- Job: hang a folding guard plate under the side of a 907 kg mobile machine, and pass the load on if a wheel drops into a hole.
- Datum: the axis of a fixed 12 mm pivot pin that runs along the machine.
- The guard plate is 6 mm thick. Its inner face is 52 mm outboard, from 102 to 44 mm below the pin. Two ears carry each plate.
- A fixed stop faces down 26 mm below the pin, from 24 to 51 mm outboard. Its body reaches up to 4 mm above the pin.
- Load: half the machine's weight, 4.4 kN upward, possibly all on one ear. It should go into the stop, not the pin.
- Motion: the guard folds inward by 84°. The chassis floor's underside is 42 mm below the pin, starting 62 mm inboard, and must be cleared.
- Wet, dusty site floors. 48 a year.

The load must bypass the pin, so the ear has a flat shoulder 26 mm below it. The shoulder meets the stop over 27 mm. But the load comes up the guard plate, at worst along its outer edge 58 mm outboard, and the stop ends at 51 mm. So the ear tips and bears on the stop's outer end, about 50 mm outboard, with 4,400 × 58 / 50 = 5,100 N. S355 yields there until 5,100 / (355 × 6) = 2.4 mm of the shoulder carry it, which leaves a small dent and does no harm. The pin takes the difference of 700 N, or 700 / (12 × 6) = 10 MPa on its hole.

The load comes up outboard of the pin, so it turns the ear until the shoulder meets the stop, whatever the play in the 12.3 mm hole. But links lock the guard down, and if the stop sits too high, that turn strains them and the pin first. If it sits too low, the guard can't come upright. So weld the stop on against the shoulder, with the guard held upright and the ear hanging on its pin.

A flat profile suits laser cutting, and the ear is welded to the guard along its outer edge. The eye round the pin reaches only 18 mm outboard with rounded corners, so it turns past the stop's body at 24 mm.

Below 56 mm the ear narrows to a leg 9 mm wide. When the guard folds, that leg swings under the chassis floor and stays at least 7 mm below it. A leg as wide as the part above would strike the floor.

The model, in CadQuery:

```python
"""Guard ear, drawn about x = 0 in the machine's frame: y points outboard from the machine's middle, z up from the ground, and the pin's axis lies at y = 322, z = 122. Its shoulder bears under the stop, just inboard of the guard"""

import cadquery as cq

HALF = 380  # half the width
GUARD_Z0 = 20
GUARD_T = 6
PIVOT_Y = 322
PIVOT_Z = 122
GUARD_STOP_Z = 96

out, shoulder, low = HALF - GUARD_T - PIVOT_Y, GUARD_STOP_Z - PIVOT_Z, GUARD_Z0 - PIVOT_Z

# Corners (y, z) from the pivot, each with its rounding radius
corners = [
    (out, low, 0),
    (out, shoulder, 0),
    (18, shoulder, 4),
    (18, 18, 17),
    (-18, 18, 17),
    (-18, -18, 12),
    (20, -56, 6),
    (out - 9, -56, 3),
    (out - 9, low, 0),
]

ear = (
    cq.Workplane("YZ", origin=(0, PIVOT_Y, PIVOT_Z))
    .polyline([(y, z) for y, z, r in corners])
    .close()
    .moveTo(0, 0)
    .circle(12.3 / 2)
    .extrude(GUARD_T / 2, both=True)
)
for y, z, r in corners:
    if r > 0:
        corner = cq.selectors.NearestToPointSelector((0, PIVOT_Y + y, PIVOT_Z + z))
        ear = ear.edges("|X").edges(corner).fillet(r)

result = ear
```
